- One of eight equal dishes on which a cryopump freezes air near 15 K. Seven of them also carry charcoal for hydrogen, helium and neon.
- The dishes stack along the pump's axis on a 16 mm pitch. Four M4 rods pass through them, 47 mm from the axis and 90° apart, with 9.5 mm spacers between.
- The stack slides over a 75 mm refrigerator station on the axis.
- Charcoal: 125 cm² in a flat bed 2.5 mm thick, starting at 54 mm radius, on the face turned away from the inlet. Gas coming from the inlet must meet bare metal before charcoal.
- A shield of 301 mm bore surrounds the stack, and gas arrives through the space between.
- Heat leaves only through the spacers, and added mass slows the cooldown.
- High vacuum; no zinc, paint or grease.
- 4,000 a year.

A bed of 125 cm² that starts at 54 mm radius ends at 83 mm. The floor is therefore flat to almost 84 mm, where a 3 mm inside corner begins.

From there a 45° wall rises 14 mm, away from the inlet. Gas from the inlet that clears this rim is already past the charcoal and strikes the inlet side of the next dish, where air freezes. The walls nest with 10.5 mm between them, so gas can get in. The dish is 199 mm across and leaves a 51 mm ring of open space inside the shield.

The 80 mm centre hole passes the station with 2.5 mm to spare all round. Four 4.5 mm holes take the rods.

OFHC copper carries heat in from the rim. At 0.76 mm a dish weighs 0.2 kg (291 cm² × 0.076 cm × 8.9 g/cm³), and twice the thickness would add 1.6 kg to the stack. It is spun, which needs only a former, then drilled and nickel plated.

The model, in OpenSCAD:

```openscad
// Array tier.

$fn = 240;

ARRAY_T = 0.76;
POST_R = 47;
eps = 0.01;

// A spun dish whose inner floor lies on z = 0.
module dish(hole, flat, depth, angle, t, corner) {
    rim = flat + depth / tan(angle);
    bend = [flat - corner * tan(angle / 2), corner];  // centre of both corner arcs
    steps = 8;

    rotate_extrude()
        polygon(concat(
            [[hole, -t]],
            [for (i = [0:steps]) let (b = angle * i / steps)
                bend + (corner + t) * [sin(b), -cos(b)]],
            [[rim + t * sin(angle), depth - t * cos(angle)], [rim, depth]],
            [for (i = [steps:-1:0]) let (b = angle * i / steps)
                bend + corner * [sin(b), -cos(b)]],
            [[hole, 0]]
        ));
}

difference() {
    dish(hole = 40, flat = 85, depth = 14, angle = 45, t = ARRAY_T, corner = 3);
    for (a = [45:90:315])
        rotate([0, 0, a])
            translate([POST_R, 0, -ARRAY_T - eps])
                cylinder(r = 2.25, h = ARRAY_T + 2 * eps);
}
```
